- Joins two belt stages in a robot's wrist drive: a large pulley drives it and a small one takes the power on.
- Datum: the inner face of the first bearing; distances run outward. Every bore is 8 mm.
- 608 bearings at 0 to 7 and 23 to 30 mm, with a spacer between. Their inner rings are 12.5 mm across.
- 60-tooth pulley with hub, 30 to 51 mm; its belt centres on 45 and pulls 40 N.
- 18-tooth pulley with hub, 51 to 63.5 mm; its belt centres on 57.5 and pulls 133 N.
- Both pulleys have ways for 2 mm keys, 10 long.
- Peak torque 1.15 N·m, at up to 1,350 rpm, in both directions.
- Grease-free, under a cover. 300 a year.

The outer belt hangs well beyond the bearings. Its 133 N, acting 31 mm from the second bearing's middle, bends the shaft with 4.1 N·m, or 82 MPa at 8 mm, and about as much at the inner key seat. Belt preload may add as much again. C45 carries that without heat treatment.

All parts on the shaft are clamped as one stack. A head, 12 mm across and 2 thick, bears on the first bearing's inner ring and stays clear of the outer one. At the far end a screw and washer press on the small pulley. The shaft is 63.2 mm long under the head, 0.3 less than the stack, so the screw clamps the pulleys and not the shaft's end.

Two key seats, 2 mm wide and 1.2 deep, sit under the belts' middles. The end takes an M3 thread, which leaves metal under the outer key. It is turned from bar in one piece with its head.

The model, in CadQuery:

```python
"""Intermediate shaft."""

import cadquery as cq

PITCH = 0.5
TAP_DRILL = 2.5
KEY_W, KEY_L = 2, 10  # DIN 6885 A
KEY_SINK = 1.2
B608_WIDTH = 7
NEAR_PAD = -60
PLATE_T = 4
SPACER = 16
INNER_BELT = -73
OUTER_BELT = -85.5
SMALL_SHAFT, SHAFT_HEAD_L, NIP = 8, 2, 0.3  # each shaft ends NIP short, so that its end screw clamps
SHAFT_HEAD, END_SCREW = 12, 3

PULLEY_W = 12
SEAT_END = NEAR_PAD - PLATE_T + 2 * B608_WIDTH + SPACER
TOP = SEAT_END - OUTER_BELT + PULLEY_W - NIP

head = (
    cq.Workplane("XY", origin=(0, 0, -SHAFT_HEAD_L))
    .circle(SHAFT_HEAD / 2)
    .extrude(SHAFT_HEAD_L)
    .edges("%CIRCLE")
    .chamfer(NIP)
)
shaft = (
    cq.Workplane("XY")
    .circle(SMALL_SHAFT / 2)
    .extrude(TOP)
    .edges(">Z")
    .chamfer(NIP)
)

# The seats of the round-ended keys
keys = (
    cq.Workplane("YZ", origin=(SMALL_SHAFT / 2 - KEY_SINK, 0, 0))
    .pushPoints([(0, SEAT_END - y + PULLEY_W / 2) for y in (INNER_BELT, OUTER_BELT)])
    .slot2D(KEY_L, KEY_W, 90)
    .extrude(KEY_W)
)

# The end screw's thread, its core and the drill's tip
r, core = END_SCREW / 2, TAP_DRILL / 2
depth = 2 * END_SCREW + 2
end = depth + 2 * PITCH
end_thread = (
    cq.Workplane("XZ", origin=(0, 0, TOP))
    .polyline([(0, 0.5), (r, 0.5), (r, -depth), (core, -depth), (core, -end), (0, -end - 0.36 * core)])
    .close()
    .revolve(360, (0, 0), (0, 1))
)

result = head.union(shaft).cut(keys).cut(end_thread)
```
